Inside a robot's palm, this piece carries four fingers and the thumb's mount on the wrist. Datum: palm middle, z up from the wrist, front at -y, mm.

- Wrist: M3 studs at (±31, ±4.2), reaching 7; 3 mm dowels at (±31, 0).
- Finger shafts along y at x, z = (-36, 99.5), (-11, 104), (14.1, 101.7), (37.6, 94.5). Front bushes: 5.5 outside, flange on y = -5. A bridge at y = 5 holds the rear ends; its M2.5 screws are at (-23.5, 100.25), (1.55, 101.35), (25.85, 96.6), each with a 4 mm recess, 1.2 deep, on this side.
- Crank bushes: 7 outside, at (0.3, 85.4), flanges on y = -3 and -12.
- Sheath block: 16 wide, 6 high, at (0, 69), its foot on y = -5.5, M2.5.
- On y = -5: thumb mount, M3 at (-14.5, 44.4), (-29.4, 29.5). Its step lies along z = x + 63.7 from x = -32 to -17, and the plate's edge must stop at it there.
- Covers: M2 at (-20, 71), (35, 57), (33.5, 24), seats y = ±7.8; their insides lie at ±23 at the wrist, ±16 at z = 80.
- Sheaths rise through the wrist's middle, then behind y = -5.
- Fingertips push 9 N each, 14 at peak, along y, 116 above the shafts. Shafts may move 0.6.
- 200 a year.

Four fingers at 9 N, about 216 mm above the wrist, bend this piece with 7.8 N m, and with 12 at peak. Stiffness matters most, since the shafts may move only 0.6 mm.

A 2.8 mm plate lies between y = -5 and -7.8, where the front bushes need it. The space behind belongs to sheaths, so the main ribs stand on the front. They are 2.2 mm wide and reach y = -16, which makes the section 11 mm deep; nearer the fingers they taper with the cover. Two cross, and a third runs up one side, from the feet to the posts that carry the bridge.

Each foot is a solid block with two M3 threads and a dowel hole. An arch between the feet lets the front sheaths pass behind the plate. The crank gets a boss 9 mm deep, with a bush at each end.

It is milled from 6061 in one piece, with 3.1 mm corners in the plate's outline and windows. No end mill cuts a sharp inside corner, so 2.1 mm radii join the crank's boss to its short rib, and the ribs behind the plate to the cover posts and the foot. The lower of these ribs starts at the foot's middle: straight under its post it would stand 0.4 mm from the foot's side, with no room there for the full radius.

The part in CadQuery (millimetres):

```python
"""Palm frame. Four straight fingers at their rated force stress its ribs to 65 MPa, and move the finger shafts 0.3 of the 0.6 allowed; 95 and 0.4 at peak."""

import math
import cadquery as cq

PIN_PRESS = 0.02
LEAD_IN, CORNER = 0.3, 2.1  # chamfer at a seat's mouth; least radius in a milled pocket
BUSH, CRANK_BUSH = (4, 5.5, 2.5, 8), (6, 7, 2.5, 10)  # shaft, seat, length, flange: dry polymer, 80 MPa
TAIL_HOLES = (11, 17.5, 24)
THUMB_AXIS, THUMB_TILT = (-33, 48), 45
SHELL_SCREWS = ((-20, 71), (35, 57), (33.5, 24))
SPREAD_AXES = {"index": (-36, 99.5), "middle": (-11, 104), "ring": (14.1, 101.7), "little": (37.6, 94.5)}
PLATE_IN, PLATE_OUT, RAIL_R, RAIL_WIDTH, RAIL_DROP = 5, 7.8, 4.2, 7.4, 1.5  # frame and bridge
SHELL_POST_D, BRIDGE_POST_D, BRIDGE_THREAD = 5.5, 7, 8
FOOT_X, FOOT_WIDTH, FOOT_HEIGHT, FOOT_SCREW_Y, FOOT_THREAD = 31, 8, 12, 4.2, 8.5
RIB_WIDTH, RIB_FOOT_X, FRAME_CORNER = 2.2, 27.5, 3.1
RIB_CREST = ((16, 0), (16, 66), (11.3, 104))  # before the palm's middle, and height: the ribs taper with the cover
FOOT_DOWEL, POST_SPIGOT = (3, 4.5), (4, 1)  # across, deep: they locate the frame on the wrist and the bridge on the frame
FRAME_ARCH = ((-23, 0), (1, 44), (23, 0))  # between the feet
FRAME_EDGES = (((38.5, 58), (30, 66), (30, 95)), ((-27, 99), (-23.5, 69)))  # up the right side and down the left
FRAME_WINDOWS = (((-16, 95), (-4, 97), (-7, 79)), ((6.5, 97), (18, 93), (9, 78)), ((24, 15), (23, 84), (6, 52)))
LONG_LINK = 24.4
CRANK_BOSS = (3, 12)
CRANK_BOSS_R = 5.2
BLOCK_SIZE, BLOCK_Z, BLOCK_POCKET = (16, 7, 6), 69, 0.5
YOKE_STEP = 12.2
YOKE_FOOT = 13.5
YOKE_ROOM = 19.5
YOKE_SCREWS, YOKE_SCREW_BACK = (-10.5, 10.5), 15.6
MIDDLE_SPLAY = 0
RING_SPLAY = 8
FIT = 0.05
PITCH = {2: 0.4, 2.5: 0.45, 3: 0.5, 4: 0.7, 6: 1}
CLEAR = {2: 2.4, 2.5: 2.9, 3: 3.4, 4: 4.5, 6: 6.6}
sin = lambda degrees: math.sin(math.radians(degrees))
cos = lambda degrees: math.cos(math.radians(degrees))


def tail_hole(finger, splay, down):
    x, z = SPREAD_AXES[finger]
    return x - down * sin(splay), z - down * cos(splay)


def angle_for(centre, arm, to, link, side):
    """The angle from +z toward +x at which an arm on centre ends one link's length from the point to."""
    far = math.dist(centre, to)
    return math.degrees(math.atan2(to[0] - centre[0], to[1] - centre[1]) + side * math.acos((arm**2 + far**2 - link**2) / (2 * arm * far)))


def lean(finger, to, side):
    return angle_for(SPREAD_AXES[finger], TAIL_HOLES[0], to, LONG_LINK, side) + 180 * -side


SPLAY = {"index": lean("index", tail_hole("middle", MIDDLE_SPLAY, TAIL_HOLES[2]), 1), "middle": MIDDLE_SPLAY, "ring": RING_SPLAY,
         "little": lean("little", tail_hole("ring", RING_SPLAY, TAIL_HOLES[2]), -1)}
CRANK_ENDS = [tail_hole(f, SPLAY[f], TAIL_HOLES[1]) for f in ("middle", "ring")]
CRANK_AT = tuple((a + b) / 2 for a, b in zip(*CRANK_ENDS))
BRIDGE_POSTS = [((a[0] + b[0]) / 2, (a[1] + b[1]) / 2 - RAIL_DROP) for a, b in zip(list(SPREAD_AXES.values()), list(SPREAD_AXES.values())[1:])]
WRIST_SCREWS = [(sx * FOOT_X, sy * FOOT_SCREW_Y) for sx in (-1, 1) for sy in (-1, 1)]


def by_slot(out, up):
    """The palm's x and z of a point given from the thumb's axis: out of the palm, and up the axis."""
    x, z = THUMB_AXIS
    return x + up * cos(THUMB_TILT) - out * sin(THUMB_TILT), z + up * sin(THUMB_TILT) + out * cos(THUMB_TILT)


def facing(point, normal):
    """A place at point whose z is the normal."""
    return cq.Plane(origin=point, xDir=(1, 0, 0), normal=normal).location


def front(y):
    """A workplane at y that faces the palm's front, -y."""
    return cq.Workplane("XZ", origin=(0, y, 0))


def turned(outline):
    """The solid of revolution of (radius, z) corners."""
    return cq.Workplane("XZ").polyline(outline).close().revolve(360, (0, 0, 0), (0, 1, 0)).val()


def seat(d, length, lead=LEAD_IN, both=True):
    """A fitting bore from z = 0 down, with a lead-in at its mouth and, if both, at its far end."""
    far = [(d / 2, lead - length), (d / 2 + lead, -length)] if both else [(d / 2, -length)]
    return turned([(0, 0), (d / 2 + lead, 0), (d / 2, -lead), *far, (0, -length)])


def blind_thread(d, depth):
    """A tapped hole from z = 0 down, drilled two pitches deeper."""
    core, floor = (d - PITCH[d]) / 2, -depth - 2 * PITCH[d]
    return turned([(0, 0), (d / 2, 0), (d / 2, -depth), (core, -depth), (core, floor), (0, floor)])


def strip(start, end, width, y, depth):
    """A round-ended strip between two points, from y forward."""
    middle = ((start[0] + end[0]) / 2, (start[1] + end[1]) / 2)
    angle = math.degrees(math.atan2(end[1] - start[1], end[0] - start[0]))
    return front(y).pushPoints([middle]).slot2D(math.dist(start, end) + width, width, angle).extrude(depth)


def resized(wire, amount):
    """A closed wire grown by the amount."""
    return cq.Face.makeFromWires(wire).outerWire().offset2D(amount)[0]


def rounded(prism, depth, radius):
    """A prism along y with the radius in its profile's inner corners."""
    wires = []
    for face in prism.faces(">Y").vals():
        wires.append(resized(resized(face.outerWire(), radius), -radius))
        wires += [resized(resized(wire, -radius), radius) for wire in face.innerWires()]
    return cq.Workplane("XZ").newObject(wires).toPending().extrude(depth)


def frame_plate(outline):
    """The plate, with the strip that carries the four spread shafts."""
    depth = PLATE_OUT - PLATE_IN
    spots = list(SPREAD_AXES.values())
    plate = front(-PLATE_IN).polyline(outline).close().extrude(depth)
    for a, post, b in zip(spots, BRIDGE_POSTS, spots[1:]):
        for x, z in (a, b):
            plate = plate.union(strip((x, z - RAIL_DROP), post, RAIL_WIDTH, -PLATE_IN, depth))
    plate = plate.union(front(-PLATE_IN).pushPoints(spots).circle(RAIL_R).extrude(depth))
    for corners in FRAME_WINDOWS:
        plate = plate.cut(front(-PLATE_IN).polyline(corners).close().extrude(depth))
    return rounded(plate, depth, FRAME_CORNER)


def frame_ribs():
    """On the frame's front, clear of the sheaths: a cross and an upright from the feet to the bridge's outer posts, and a stub from the crank's boss to the middle one."""
    (left, middle, right), foot = BRIDGE_POSTS, (RIB_FOOT_X, 0)
    depth = RIB_CREST[0][0]
    ribs = front(-PLATE_OUT).pushPoints([left, right]).circle(BRIDGE_POST_D / 2).extrude(depth)
    for start, end in (((-RIB_FOOT_X, 0), right), (foot, left), (foot, right)):
        ribs = ribs.union(strip(start, end, RIB_WIDTH, -PLATE_OUT, depth))
    crest = (
        cq.Workplane("YZ")
        .polyline([(0, 0), *((-y, z) for y, z in RIB_CREST), (0, RIB_CREST[-1][1])])
        .close()
        .extrude(2 * FOOT_X, both=True)
    )
    ribs = rounded(ribs, depth, CORNER).intersect(crest)

    depth = CRANK_BOSS[1] - PLATE_OUT
    stub = (
        front(-PLATE_OUT).pushPoints([CRANK_AT]).circle(CRANK_BOSS_R).extrude(depth)
        .union(strip(CRANK_AT, middle, RIB_WIDTH, -PLATE_OUT, depth))
    )
    return ribs.union(rounded(stub, depth, CORNER))


def feet_and_posts():
    """Feet, and posts for the covers, with ribs between those on the right."""
    depth = PLATE_IN + PLATE_OUT
    feet = (
        front(PLATE_OUT)
        .pushPoints([(-FOOT_X, FOOT_HEIGHT / 2), (FOOT_X, FOOT_HEIGHT / 2)])
        .rect(FOOT_WIDTH, FOOT_HEIGHT)
        .extrude(depth)
        .union(front(PLATE_OUT).pushPoints(SHELL_SCREWS).circle(SHELL_POST_D / 2).extrude(depth))
        .union(strip((FOOT_X, FOOT_HEIGHT), SHELL_SCREWS[2], RIB_WIDTH, PLATE_OUT, depth))  # from the foot's middle, with room for the radius on both sides
        .union(strip(SHELL_SCREWS[2], SHELL_SCREWS[1], RIB_WIDTH, PLATE_OUT, depth))
    )
    return rounded(feet, depth, CORNER)


edge, (right, left) = FOOT_X + FOOT_WIDTH / 2, FRAME_EDGES
outline = [(-edge, 0), *FRAME_ARCH, (edge, 0), *right, *BRIDGE_POSTS[::-1], *left, by_slot(-YOKE_STEP, YOKE_ROOM), by_slot(-YOKE_STEP, -YOKE_FOOT), (-edge, FOOT_HEIGHT)]
part = (
    frame_plate(outline)
    .union(frame_ribs())
    .union(front(PLATE_IN).pushPoints(BRIDGE_POSTS).circle(BRIDGE_POST_D / 2).extrude(2 * PLATE_IN))
    .union(front(PLATE_IN).pushPoints(BRIDGE_POSTS).circle(POST_SPIGOT[0] / 2 - FIT).extrude(-POST_SPIGOT[1]))
)
for x, z in BRIDGE_POSTS:
    part = part.cut(blind_thread(2.5, BRIDGE_THREAD).moved(facing((x, PLATE_IN + POST_SPIGOT[1], z), (0, 1, 0))))

part = part.union(feet_and_posts())

boss_length = CRANK_BOSS[1] - CRANK_BOSS[0]
part = part.union(front(-CRANK_BOSS[0]).pushPoints([CRANK_AT]).circle(CRANK_BOSS_R).extrude(boss_length))
part = part.cut(seat(CRANK_BUSH[1], boss_length).moved(facing((CRANK_AT[0], -CRANK_BOSS[0], CRANK_AT[1]), (0, 1, 0))))
for x, z in SPREAD_AXES.values():
    part = part.cut(seat(BUSH[1], PLATE_OUT - PLATE_IN, both=False).moved(facing((x, -PLATE_IN, z), (0, 1, 0))))

pocket = (
    cq.Workplane("XZ", origin=(0, -PLATE_IN, BLOCK_Z))
    .rect(BLOCK_SIZE[0] + 2 * CORNER, BLOCK_SIZE[2] + 4 * FIT)
    .extrude(BLOCK_POCKET)
    .edges("|Y")
    .fillet(CORNER)
)
part = part.cut(pocket)

yoke_screws = [by_slot(-YOKE_SCREW_BACK, -y) for y in YOKE_SCREWS]
for spots, d in ((SHELL_SCREWS, 2), ([(0, BLOCK_Z)], CLEAR[2.5]), (yoke_screws, CLEAR[3])):
    part = part.cut(front(0).pushPoints(spots).circle(d / 2).extrude(PLATE_OUT, both=True))

for x, y in WRIST_SCREWS:
    part = part.cut(blind_thread(3, FOOT_THREAD).moved(facing((x, y, 0), (0, 0, -1))))
part = part.cut(
    cq.Workplane("XY").pushPoints([(-FOOT_X, 0), (FOOT_X, 0)]).circle((FOOT_DOWEL[0] - PIN_PRESS) / 2).extrude(FOOT_DOWEL[1])
)

result = part
```
